Inside a robot's base, cables twist each time the robot slews. They must be anchored before they reach the sockets. Datum: the slewing axis at floor level of the base; x forward, y left, z up.

- Fixing: the underside of a deck at z = 190, with two M6 threads at (−26, 64) and (−52, 64).
- A 22 mm harness at y = −14 and a 26 mm bundle at y = 12 run along x, their undersides at z = 111. From x = −78 they bend upward and must be free.
- Hold both with two 7.6 mm cable ties, at x = −84 and −100.
- Two thin leads, 9 and 6 mm, pass at x = −80, z = 157, beside the plane y = 44. One 4.8 mm tie holds them.
- Allow a 200 N pull in any direction.

Three flat places are needed: one under the deck, one under the cables and one beside the thin leads. A single strip with two bends gives all three.

Its upright web stands at y = 44 to 48. The foot turns one way under the deck screws, and the shelf turns the other way beneath the cables. The shelf ends at x = −74, close to where the cables start to rise.

Ties pass through 9 × 3.5 mm slots: 52 mm apart across the shelf, so they just span both cables, and 17 mm apart on the web.

I use 4 mm S355, laser cut and bent at R4. A 200 N pull at the middle of the shelf is worst where the web narrows to 34 mm, 78 mm away: 200 × 78 / (34 × 4²/6) = 172 N/mm², well below the 355 yield.

The model, in FreeCAD:

```python
"""Base stay, drawn with its web lying flat: x is the brief's x, y is the brief's z, and z is 48 less the brief's y."""

import math
import FreeCAD as App
import Part
from FreeCAD import Vector

CLEARANCE = {3: 3.4, 4: 4.5, 5: 5.5, 6: 6.6, 8: 9, 10: 11, 12: 13.5, 16: 17.5}
BEND_R = {4: 4, 6: 10, 8: 15}  # the inner radius for each thickness of S355

DECK_Z = 190
STAY_Y = 44
STAY_SHELF = 111
STAY_TIES = (-84, -100)
STAY_FOOT = (-62, -18)
STAY_LEADS = (-80, 157)
BASE_STAY_HOLES = [(-26, 64), (-52, 64)]
LEAD_SPAN = 17
STAY_T = 4
TIE_SPAN = 52
TIE_SLOT = (3.5, 9)

X, Y, Z = Vector(1, 0, 0), Vector(0, 1, 0), Vector(0, 0, 1)


def height(y):
    """The z of a place given by the brief's y."""
    return STAY_Y + STAY_T - y


def outline(points, radii):
    """A flat face with rounded corners: one radius for each corner."""
    corners = []
    for i, (point, radius) in enumerate(zip(points, radii)):
        if not radius:
            corners.append((point, None, point))
            continue
        back = (points[i - 1] - point).normalize()
        ahead = (points[(i + 1) % len(points)] - point).normalize()
        half = back.getAngle(ahead) / 2
        inward = (back + ahead).normalize()
        reach = radius / math.tan(half)
        middle = point + inward * (radius / math.sin(half) - radius)
        corners.append((point + back * reach, middle, point + ahead * reach))
    edges = []
    for i, (start, middle, end) in enumerate(corners):
        if middle is not None:
            edges.append(Part.Arc(start, middle, end).toShape())
        edges.append(Part.LineSegment(end, corners[(i + 1) % len(corners)][0]).toShape())
    return Part.Face(Part.Wire(edges))


def slot(centre, across, through):
    """A tie slot, long in x and narrow in the direction across."""
    u, v = X * (TIE_SLOT[1] / 2), across * (TIE_SLOT[0] / 2)
    points = [centre - u - v, centre + u - v, centre + u + v, centre - u + v]
    return outline(points, [1] * 4).extrude(through * STAY_T)


def bend(x0, x1, y, z, hinge_z):
    """A square bend from the web's end at y, about a hinge along x."""
    corners = [Vector(x0, y, z), Vector(x1, y, z), Vector(x1, y, z + STAY_T), Vector(x0, y, z + STAY_T)]
    face = Part.Face(Part.makePolygon(corners + corners[:1]))
    return face.revolve(Vector(0, y, hinge_z), Vector(-1, 0, 0), 90)


radius = BEND_R[STAY_T]
x0, x1 = STAY_TIES[1] - 10, STAY_TIES[0] + 10
x2, x3 = STAY_FOOT
knee = DECK_Z - 15
shelf_y = STAY_SHELF - STAY_T
foot_y = DECK_Z - STAY_T
web_start = STAY_SHELF + radius
web_end = foot_y - radius

# Web
web = outline(
    [Vector(x0, web_start, 0), Vector(x1, web_start, 0), Vector(x1, STAY_SHELF + 12, 0), Vector(x3, knee - 8, 0),
     Vector(x3, web_end, 0), Vector(x2, web_end, 0), Vector(x2, knee, 0), Vector(x0, knee, 0)],
    (0, 0, 4, 4, 0, 0, 2, 4),
).extrude(Z * STAY_T)

# Shelf, folded up
shelf_start, shelf_end = STAY_T + radius, height(-TIE_SPAN / 2 - 7)
shelf = outline(
    [Vector(x0, shelf_y, shelf_start), Vector(x1, shelf_y, shelf_start),
     Vector(x1, shelf_y, shelf_end), Vector(x0, shelf_y, shelf_end)],
    (0, 0, 4, 4),
).extrude(Y * STAY_T)
shelf_bend = bend(x0, x1, web_start, 0, shelf_start)

# Foot, folded down
foot_start, foot_end = -radius, height(72)
foot = outline(
    [Vector(x2, foot_y, foot_start), Vector(x3, foot_y, foot_start),
     Vector(x3, foot_y, foot_end), Vector(x2, foot_y, foot_end)],
    (0, 0, 4, 4),
).extrude(Y * STAY_T)
foot_bend = bend(x2, x3, web_end, 0, foot_start)

stay = web.multiFuse([shelf_bend, shelf, foot_bend, foot]).removeSplitter()

# Holes and tie slots
holes = [Part.makeCylinder(CLEARANCE[6] / 2, STAY_T, Vector(x, foot_y, height(y)), Y) for x, y in BASE_STAY_HOLES]
for way in (1, -1):
    for x in STAY_TIES:
        holes.append(slot(Vector(x, shelf_y, height(way * TIE_SPAN / 2)), Z, Y))
    holes.append(slot(Vector(STAY_LEADS[0], STAY_LEADS[1] + way * LEAD_SPAN / 2, 0), Y, Z))

result = stay.cut(holes)
Part.show(result)
```
